Hand clamps hold a patient pod on a robot's deck. Each clamp's 8 mm foot plate is screwed to a slotted rail by three M6 screws in a row, and this part sits under each screw's head. The middle one has a second job: it stops the clamp's knob from being unscrewed too far.

- Heights are from the foot plate's top. The tight knob's underside is at 23 mm. It is 40 mm across, and its axis is 22 mm from the row of screws.
- Its M8 stud (pitch 1.25) points up, with the tip at 79 mm. Four turns free the sliding jaw, whose underside is at 68.5. At least 2 mm of stud must stay in the jaw's groove, or the jaw falls out.
- The clamp's upright begins 14.5 mm from the row; the screws are 55 mm apart.
- Sixty a year, all alike.

The height follows from the knob. Four turns need 5 mm of travel, and after 8.5 mm too little stud is left in the groove. The stop must therefore stand between 14.5 and 18 mm high. I take 15, which lets the knob down by 8 mm and keeps 2.5 mm of stud in the jaw.

It must also reach under the knob. At 25 mm wide, the block ends 9.5 mm from the knob's axis, well inside its radius of 20, and still clears the upright by 2 mm. It is 28 mm long, which leaves 27 mm to the next one.

The screw's head sinks fully into a counterbore 11 mm across and 6 deep, so the knob lands on the flat block and not on a socket. All this is saw and drill work on 6061-T6 flat bar, followed by tumbling and anodising. One shape serves all three places.

The part in CadQuery (millimetres):

```python
"""Foot block."""

import cadquery as cq

CLEAR = {3: 3.4, 4: 4.5, 5: 5.5, 6: 6.6, 8: 9}
FOOT_BLOCK = (25, 15, 28)
FOOT_SUNK = 6

width, height, length = FOOT_BLOCK
block = (
    cq.Workplane("XY")
    .box(length, width, height, centered=(True, True, False))
    .faces(">Z")
    .workplane()
    .cboreHole(CLEAR[6], 11, FOOT_SUNK)
)

result = block
```
